A nail nipper needs something to hold its handle ends together in storage. It turns on a 1.5 mm pin in one handle, our origin; x points away from the jaws, y to the other handle. There a 1.5 mm catch pin sits at (0, 26), pushed outward with about 4 N. A 50 N squeeze brings it 1.1 mm closer. Both handle ends have 1.7 mm slits; the far one's floor is at y = 32.5.

A 1.2 mm spring wire comes from the jaw side and presses toward the hinge. Its surface lies 2.65 mm below the origin, tilted 7° to x, and its chamfered end is 0.6 mm past the hinge. Use it to hold the part both upright and folded 96° toward the jaws, where it rests on a leaf at (−30.2, −7.3).

Knocks mustn't free it, closing the handles onto it must push it aside, and a finger should need under 10 N. Steam at 134 °C; 20,000 a year.

The slits suggest a flat part: 1.5 mm sheet has 0.1 mm to spare on each side. In 420 stainless it can be blanked with all its working shapes in one outline, drilled 1.6 mm for the hinge, hardened and tumbled.

The hook has a pocket 1.8 mm wide and 1.1 mm deep. The catch pin pushes into it in line with the hinge, so neither the load nor a knock on its back turns the latch out. Squeezing the handles frees the pin. If the latch is up before the handles close, a 37° lead-in lets the pin push it aside.

The heel does the rest. Upright, a flat lies on the wire, and a kick 0.15 mm off the wire's end stops the latch from swinging outward. As it folds, a round lifts the wire, then a tooth drops behind the chamfered end and holds it down. The back is bowed outward, which gives the finger something to push.

The model, in FreeCAD:

```python
"""Latch."""

import math

import FreeCAD as App
import Part
from FreeCAD import Vector

PIN_Y = 13
PIN_D = 1.5
LATCH_T = 1.5
LATCH_HOLE = 1.6
WIRE_SLOPE = 7
WIRE_END = 0.6
HEEL_R, HEEL_FLAT, KICK_L, KICK_GAP = 3.2, 2.65, 1.6, 0.15  # upright, the flat lies on the wire, and the kick stands this far off its end
HOOK_Y, POCKET_W, POCKET_DEPTH, LEAD_IN = 2 * PIN_Y + PIN_D / 2, 1.8, 1.1, 37


def polar(length, angle):
    a = math.radians(angle)
    return Vector(length * math.cos(a), length * math.sin(a), 0)


def turned(at, angle):
    a = math.radians(angle)
    return (at.x * math.cos(a) - at.y * math.sin(a), at.x * math.sin(a) + at.y * math.cos(a))


KICK_X, NOSE = WIRE_END + KICK_GAP, Vector(3.8, HOOK_Y - POCKET_DEPTH + 0.2, 0)
HOOK_TOP = NOSE + polar(10, 180 - LEAD_IN)
HEEL = [  # along and across the wire, and corner radius; folded, the tooth has dropped behind the wire's chamfer
    (polar(HEEL_R - 0.9, 166), 0.6), (polar(HEEL_R + 0.1, 185), 0.5), (polar(HEEL_R + 0.25, 212), 2.6),  # notch, tooth and round
    (Vector(-1.9, -HEEL_FLAT, 0), 0.6), (Vector(KICK_X, -HEEL_FLAT, 0), 0.4),
    (Vector(KICK_X, -HEEL_FLAT - KICK_L, 0), 0.4), (Vector(2.6, -3.4, 0), 1.2)]  # flat and kick
LATCH_OUTLINE = [  # x, y from the hinge pin, and corner radius
    *[(*turned(at, WIRE_SLOPE), radius) for at, radius in HEEL],
    (3, 2.4, 1), (4.8, 3.9, 0.8), (6.6, 13, 36), (4.3, 22.4, 1.5), (2.6, 23, 1.5),  # back
    (-POCKET_W / 2, 22.2, 0.8), (-POCKET_W / 2, HOOK_Y, 0.6), (POCKET_W / 2, HOOK_Y, 0.6), (POCKET_W / 2, HOOK_Y - POCKET_DEPTH, 0.4),  # mouth and pocket
    (NOSE.x, NOSE.y, 0.4), (HOOK_TOP.x, HOOK_TOP.y, 0.6), (-4, 24, 5), (-0.2, 14, 30), (-1.9, 3, 5)]  # lead-in and inner edge


def rounded_corner(before, corner, after, radius):
    """Start, middle and end of the arc that rounds a corner."""
    u = (before - corner).normalize()
    v = (after - corner).normalize()
    half = u.getAngle(v) / 2
    setback = radius / math.tan(half)
    middle = corner + (u + v).normalize() * (radius / math.sin(half) - radius)
    return corner + u * setback, middle, corner + v * setback


corners = [Vector(x, y, -LATCH_T / 2) for x, y, radius in LATCH_OUTLINE]
count = len(corners)
arcs = [rounded_corner(corners[i - 1], corners[i], corners[(i + 1) % count], LATCH_OUTLINE[i][2]) for i in range(count)]

edges = []
for i, (start, middle, end) in enumerate(arcs):
    edges.append(Part.Arc(start, middle, end).toShape())
    edges.append(Part.LineSegment(end, arcs[(i + 1) % count][0]).toShape())

latch = Part.Face(Part.Wire(edges)).extrude(Vector(0, 0, LATCH_T))
hole = Part.makeCylinder(LATCH_HOLE / 2, LATCH_T + 2, Vector(0, 0, -LATCH_T / 2 - 1))

result = latch.cut(hole)
Part.show(result)
```
